When the robot's rear service panel comes off, the main switch must stay put and the main fuse must be within reach. One part on the deck should hold both; we need 100 a year.

Datum: deck top, below the switch's axis, in the plane of the face its panel nut tightens against. Forward means towards the panel.

- Switch: axis 84.7 up; 22 mm threaded neck; two 5 mm pegs, 20 either side at axis height; body 50 × 50, 36 deep, behind.
- Fuse holder: foot 82 × 26, long side across; two M4 holes 70 apart; centre 22.3 back, base 119.7 up.
- Deck: two M4 studs, 14 forward, 30 either side.
- The robot's wall is 25.5 forward.

A hand may push the knob with 50 N. Indoors.

The two jobs stack up naturally: switch on an upright face, fuse on a shelf above it. So the part is a Z, laser cut and folded twice, with the foot turned forward to the studs and the shelf turned back over the switch body.

A 50 N push at 84.7 mm gives 4.2 Nm at the foot. In 2.28 mm S235, 86 mm wide, that is 57 MPa and about 0.6 mm of bend in the upright; aluminium would give three times as much. Zinc plating protects it.

The 86 mm width comes from the 82 mm fuse foot. The shelf's top is 119.7 mm above the deck, which leaves 7.7 mm between its underside and the switch body. Its two holes take flush studs, so the fuse holder is undone from above, through the doorway.

The face has a 22.3 mm hole for the neck and two 5.2 mm holes for the pegs, which stop the switch from turning with its knob. The foot ends 4 mm short of the wall.

The part in FreeCAD (millimetres):

```python
"""Switch bracket, drawn where it stands in the robot: the origin is on the floor under the robot's middle.

The brief's datum is at (330.34, -102, 330.28); forward is +X and up is +Z.
"""

import FreeCAD as App
import Part
from FreeCAD import Vector
from math import cos, radians, sin, tan

T12 = 2.66
T13 = 2.28
SIDES = (-1, 1)
CLEAR = {3: 3.4, 4: 4.5, 5: 5.5, 6: 6.6, 8: 9}
DECK_Z = 328
DECK_TOP = DECK_Z + T13
LID_L = 722
LID_T, LID_GAP = T12, 1
WALL_X = LID_L / 2 - LID_T - LID_GAP
LOWER_Z = 415
SWITCH_Y = -102
SWITCH_SUNK = 27
SWITCH_BRACKET_W = 86
SWITCH_BRACKET_TOP = 450
BUTTON_HOLE = 22.3

X = Vector(1, 0, 0)
Y = Vector(0, 1, 0)
Z = Vector(0, 0, 1)
SWITCH_AT = Vector(WALL_X - SWITCH_SUNK, SWITCH_Y, LOWER_Z)
SWITCH_PEGS = [SWITCH_AT + Y * (s * 20) for s in SIDES]
SWITCH_NUTS = [Vector(SWITCH_AT.x + 14, SWITCH_Y + s * 30, DECK_TOP + T13) for s in SIDES]
MAIN_FUSE_NUTS = [Vector(308, SWITCH_Y + s * 35, SWITCH_BRACKET_TOP + 2) for s in SIDES]


def holes(places, d, depth, out):
    """Cutters that run from each place into the sheet, against out."""
    return [Part.makeCylinder(d / 2, depth, p, out * -1) for p in places]


def setback(t, angle=90):
    """From the outside corner of a bend to where its radius starts."""
    return 2 * t * tan(radians(abs(angle) / 2))


def bend(pivot, radius, start, end):
    """An arc of the side profile about pivot, with angles from +X towards +Z."""
    points = [pivot + Vector(cos(radians(a)), 0, sin(radians(a))) * radius for a in (start, (start + end) / 2, end)]
    return Part.Arc(*points).toShape()


face, half = SWITCH_AT.x - T13, SWITCH_BRACKET_W / 2
side = SWITCH_Y - half
low = Vector(face + 2 * T13, side, DECK_TOP + setback(T13))
high = Vector(face - T13, side, SWITCH_BRACKET_TOP - setback(T13))
foot, shelf = low.x + 19, high.x - 32

# Side profile: foot forward at the bottom, shelf backward at the top
profile = Part.Wire([
    Part.makeLine(Vector(foot, side, DECK_TOP), Vector(low.x, side, DECK_TOP)),
    bend(low, 2 * T13, 270, 180),
    Part.makeLine(Vector(face, side, low.z), Vector(face, side, high.z)),
    bend(high, T13, 0, 90),
    Part.makePolygon([
        Vector(high.x, side, SWITCH_BRACKET_TOP - T13),
        Vector(shelf, side, SWITCH_BRACKET_TOP - T13),
        Vector(shelf, side, SWITCH_BRACKET_TOP),
        Vector(high.x, side, SWITCH_BRACKET_TOP),
    ]),
    bend(high, 2 * T13, 90, 0),
    Part.makeLine(Vector(SWITCH_AT.x, side, high.z), Vector(SWITCH_AT.x, side, low.z)),
    bend(low, T13, 180, 270),
    Part.makePolygon([
        Vector(low.x, side, DECK_TOP + T13),
        Vector(foot, side, DECK_TOP + T13),
        Vector(foot, side, DECK_TOP),
    ]),
])
bracket = Part.Face(profile).extrude(Y * SWITCH_BRACKET_W)

# Outer corners of both flanges
corners = [e for e in bracket.Edges if abs(e.Length - T13) < 1e-4 and abs(e.BoundBox.ZLength - T13) < 1e-3]
bracket = bracket.makeFillet(4, corners)

bracket = bracket.cut(
    holes([SWITCH_AT], BUTTON_HOLE, T13, X)
    + holes(SWITCH_PEGS, 5.2, T13, X)
    + holes(SWITCH_NUTS, CLEAR[4], T13, Z)
    + holes(MAIN_FUSE_NUTS, 4, 2 + T13, Z)  # flush M4 studs: from the seats of their nuts to the stud's head
)

result = bracket
Part.show(result)
```
